Fixed to the end of a robot's forearm, this body carries the tilting hand and encloses the bevel gears that drive it. The datum is the point where the tilt axis crosses the forearm's axis.

- Forearm: flange of 168 x 108 mm, 130 mm behind, with an 88 mm spigot and a tapering nose that ends 66 mm behind. Its M8 threads, at (±72, ±17) and (±72, ±39), open forward. An 8 mm diamond pin stands 10 mm out of the flange at (72, 0).
- Right side, face at 56 mm: a reducer with an 84 mm spigot and ten M8 screws on a 100 mm circle. Straight ahead on that circle it has a hole for a 5 mm diamond pin, which is pressed into this body.
- Left side, face at 56 mm: a bearing carrier with a 44 mm spigot, 25 mm long, and four M4 screws on a 53 mm circle.
- Two mitre gears, 79 mm across, mesh at the datum. One enters from the right. Two smaller ones, 43 mm across, mesh there too, and one of them enters from the left. All four run in grease.
- The hand's cheeks stand 59 mm to either side. It tilts 120 degrees both ways, and its bridge passes 68 mm from the tilt axis. A boss inside the left cheek reaches 15 mm inward and passes 56 mm from that axis.
- 800 N m peak about the tilt axis; low weight.
- 300 a year.

A barrel across, a neck behind and a grease-tight hollow make this a cored casting. A356 in T6 keeps it light at the end of the arm.

The barrel is 112 mm wide between its milled faces, which leaves 3 mm at each cheek. On the right it is 120 mm across, so the bridge passes with 8 mm to spare. Toward the left face it narrows to 78 mm, which clears the boss by 16 mm. Behind the right-hand spigot seat the bore stays at 82 mm, so that the 79 mm gear can pass. The left side has a 44 mm bore, which the 43 mm gear passes.

The ten M8 threads are 15 mm deep. Drawn to 20 N m, which suits aluminium, each screw clamps with 12.5 kN. Friction then holds 10 x 12.5 x 0.15 x 50 mm = 940 N m against 800. That is enough, but not generous.

The neck is 100 mm across with 8.5 mm walls round the forearm's nose. It ends in a 22 mm collar whose screws sit 72 mm out. That is beside the barrel, so a key reaches them straight from the front until the hand is fitted, whose cheeks then cover them.

CAD program (CadQuery, mm):

```python
"""Wrist body."""

import cadquery as cq

FOREARM_LENGTH = 950
STOCK = 3  # left on cast faces that are machined
PITCH = {4: 0.7, 6: 1, 8: 1.25}
TAP_DRILL = {4: 3.3, 6: 5, 8: 6.8}
CLEARANCE = {8: 9}
LARGE_DOWEL, SMALL_DOWEL = (8, 20), (5, 12)


def corners(x, y):
    return (x, y), (-x, y), (-x, -y), (x, -y)


def spun(plane, points, radii=()):
    """The solid that an outline (radius, height) sweeps about the plane's Y; radii rounds the corners, one number for each."""
    sketch = cq.Sketch().polygon([*points, points[0]])
    for point, radius in zip(points, radii):
        if radius:
            corner = cq.selectors.NearestToPointSelector((*point, 0))
            sketch = sketch.reset().vertices(corner).fillet(radius)
    return cq.Workplane(plane).placeSketch(sketch.reset()).revolve(360, (0, 0), (0, 1))


J5_SPIGOT = (84, 4)
WRIST_PLUG = 6

NECK_FACE, NECK_PILOT, NECK_FLANGE = FOREARM_LENGTH - 130, 88, (168, 108, 14)
NECK_SCREWS, NECK_DOWEL = corners(72, 17) + corners(72, 39), ((72, 0),)  # beside the knuckle, so that a driver reaches them from the front

WRIST_HALF = 56
CARTRIDGE_PILOT = 44
NECK_BACK = NECK_FACE - FOREARM_LENGTH
KNUCKLE = [(0, -WRIST_HALF - STOCK), (38, -WRIST_HALF - STOCK), (46, -36), (60, 18), (60, WRIST_HALF + STOCK), (0, WRIST_HALF + STOCK)]
KNUCKLE_ROOM = [(0, -80), (19, -80), (19, -28), (36, -26), (45, 12), (41, 36), (39, 50), (39, 80), (0, 80)]
NECK, COLLAR_THICK = [(0, NECK_BACK), (50, NECK_BACK), (50, -16), (40, 0), (0, 0)], 22
NECK_ROOM = [(0, NECK_BACK - 20), (41.5, NECK_BACK - 20), (41.5, -26), (26, -14), (0, -14)]

# The casting's skin: knuckle along X, neck along Y, and the collar
part = (
    spun("YX", KNUCKLE, (0, 0, 20, 30, 0, 0))
    .union(spun("XY", NECK, (0, 0, 10, 0, 0)))
    .edges()
    .filter(lambda e: e.geomType() not in ("LINE", "CIRCLE"))  # the seam between neck and knuckle
    .fillet(8)
)
width, height, corner_radius = NECK_FLANGE
collar = (
    cq.Workplane("XY", origin=(0, NECK_BACK - STOCK, 0))
    .box(width, COLLAR_THICK + STOCK, height, centered=(True, False, True))
    .edges("|Y")
    .fillet(corner_radius)
)
collar_front = NECK_BACK + COLLAR_THICK
part = (
    part.union(collar)
    .edges(cq.selectors.BoxSelector((-51, collar_front - 1, -51), (51, collar_front + 1, 51), boundingbox=True))
    .fillet(3)
)

# The rooms that cores leave
part = part.cut(spun("YX", KNUCKLE_ROOM, (0, 0, 0, 5, 20))).cut(spun("XY", NECK_ROOM, (0, 0, 10)))

# Neck: pad, seat and dowel from the back, screws from the front
part = (
    part.copyWorkplane(cq.Workplane("XZ", origin=(0, NECK_BACK, 0)))
    .circle(100)
    .cutBlind(STOCK + 1)
    .pushPoints([(0, 0)])
    .cskHole(NECK_PILOT, NECK_PILOT + 1, 90, 16)
    .pushPoints(NECK_DOWEL)
    .hole(LARGE_DOWEL[0], LARGE_DOWEL[1] / 2 + 1)
)
part = (
    part.copyWorkplane(cq.Workplane(cq.Plane((0, collar_front, 0), (1, 0, 0), (0, 1, 0))))
    .pushPoints(NECK_SCREWS)
    .cboreHole(CLEARANCE[8], 18, 1)
)

# Knuckle, right: pad, throat, seat, dowel and threads
part = (
    part.copyWorkplane(cq.Workplane("YZ", origin=(WRIST_HALF, 0, 0)))
    .circle(63)
    .cutBlind(STOCK + 1)
    .pushPoints([(0, 0)])
    .hole(82, 9 + 12)  # the large mitre gear passes it
    .pushPoints([(0, 0)])
    .cskHole(J5_SPIGOT[0], J5_SPIGOT[0] + 1, 90, 9)
    .pushPoints([(50, 0)])
    .hole(SMALL_DOWEL[0], SMALL_DOWEL[1] / 2 + 1)
    # the two beside the neck open into the gear room, and the thread locker seals them
    .polarArray(50, 18, 360, 10)
    .hole(8, 15)
    .polarArray(50, 18, 360, 10)
    .hole(TAP_DRILL[8], 15 + 3 * PITCH[8])
)

# Knuckle, left: pad, cartridge seat and threads
part = (
    part.copyWorkplane(cq.Workplane("ZY", origin=(-WRIST_HALF, 0, 0)))
    .circle(45)
    .cutBlind(STOCK + 1)
    .pushPoints([(0, 0)])
    .cskHole(CARTRIDGE_PILOT, CARTRIDGE_PILOT + 1, 90, 30)
    .polarArray(26.5, 45, 360, 4)
    .hole(4, 9.5)
    .polarArray(26.5, 45, 360, 4)
    .hole(TAP_DRILL[4], 9.5 + 3 * PITCH[4])
)

# Each joint has a zero hole on either side. At its zero the two lie in a plane with its axis, and take a two-pin gauge
part = (
    part.copyWorkplane(cq.Workplane("XY", origin=(28, 0, 60 + 3)))
    .pushPoints([(0, 0)])
    .hole(5, 3 + 6 + 1)
)

# A flush thread for a small screw plug, and the bore on to the grease room
part = (
    part.copyWorkplane(cq.Workplane("YX", origin=(0, 10, -54 - 2)))
    .pushPoints([(0, 0)])
    .hole(WRIST_PLUG, 2 + 8)
    .pushPoints([(0, 0)])
    .hole(TAP_DRILL[WRIST_PLUG], 2 + 16)
)

result = part
```
